Switchgear for a hydraulic ironworker sits in a cabinet in the machine's base, and the cabinet needs a rear wall. In mm: x from the machine's middle, y to the rear, z from the floor.
- Closes the space between end plate (x -910), bulkhead (x -388), floor (z 31) and deck (z 595) against scale and dust.
- Carries a 440 x 340 switchgear plate, under 10 kg, on four posts with M6 x 10 studs at x -817 and -453, z 246 and 530. The posts stand on y -130; the plate's lower edge is at z 232.
- Behind, the machine's frame comes forward to y -85.
- Three cable runs, up to 9 thick, pass rearward below the switchgear in grommets for 20 mm holes, 26 across.
- An M6 earth stud is welded to the front at x -850, z 170.
- Yearly need: 300.

A flat plate does this job: 522 x 564 mm, laser cut from 6 mm S235 and welded into the base. The switchgear weighs under 100 N, so the threads set the thickness, not the load. In 6 mm an M6 stud gets six full turns, and no nuts are needed behind, where as little as 39 mm remains to the frame. The studs stand out 4 mm there.

The three 20 mm cable holes lie at z 140. Their upper edges are 82 mm below the switchgear plate, so the cables pass under it and can be pulled through with the plate in place. At 35 mm apart, the 26 mm grommets keep 9 mm between them.

Mild steel also takes the welded earth stud directly, and a wire from it bonds the base to an earth terminal in the cabinet.

The model, in build123d:

```python
"""Cabinet back. x and z are the machine's; y is measured from the plate's front face, which stands at the machine's y -130."""

from build123d import *

REAR = (0, 1, 0)
SIDES = (-1, 1)  # front and rear, or left and right
CUT = Mode.SUBTRACT
BASE_X = 930
DECK_Z = 610
FOOT_T = 25
DECK_T = 15
END_T = 20
WALL_T = 6
INNER_X, UNDER_DECK = BASE_X - END_T, DECK_Z - DECK_T
FLOOR_Z = FOOT_T + WALL_T
BULKHEAD_X = -388
CABINET_HOLES = [(x, 140) for x in (-750, -715, -680)]  # cables to both pedals and the rear
GEAR_PLATE_X = -635
GEAR_PLATE_SCREWS = [(GEAR_PLATE_X + s * 182, z) for s in SIDES for z in (246, 530)]


def facing(at, z, x=None):
    """A place whose z axis points along z."""
    return Location(Plane(origin=at, z_dir=z, x_dir=x))


def at_y(points, y):
    return [(x, y, z) for x, z in points]


def block(x0, x1, y0, y1, z0, z1, mode=Mode.ADD):
    with Locations(((x0 + x1) / 2, (y0 + y1) / 2, (z0 + z1) / 2)):
        Box(abs(x1 - x0), abs(y1 - y0), abs(z1 - z0), mode=mode)


def boss(points, along, diameter, length, mode=Mode.ADD):
    with Locations(*[facing(p, along) for p in points]):
        Cylinder(diameter / 2, length, align=(Align.CENTER, Align.CENTER, Align.MIN), mode=mode)


def drill(points, along, diameter, depth):
    boss(points, along, diameter, depth, CUT)


with BuildPart() as plate:
    block(-INNER_X, BULKHEAD_X, 0, WALL_T, FLOOR_Z, UNDER_DECK)
    drill(at_y(GEAR_PLATE_SCREWS, 0), REAR, 6, WALL_T)
    drill(at_y(CABINET_HOLES, 0), REAR, 20, WALL_T)

result = plate.part
```
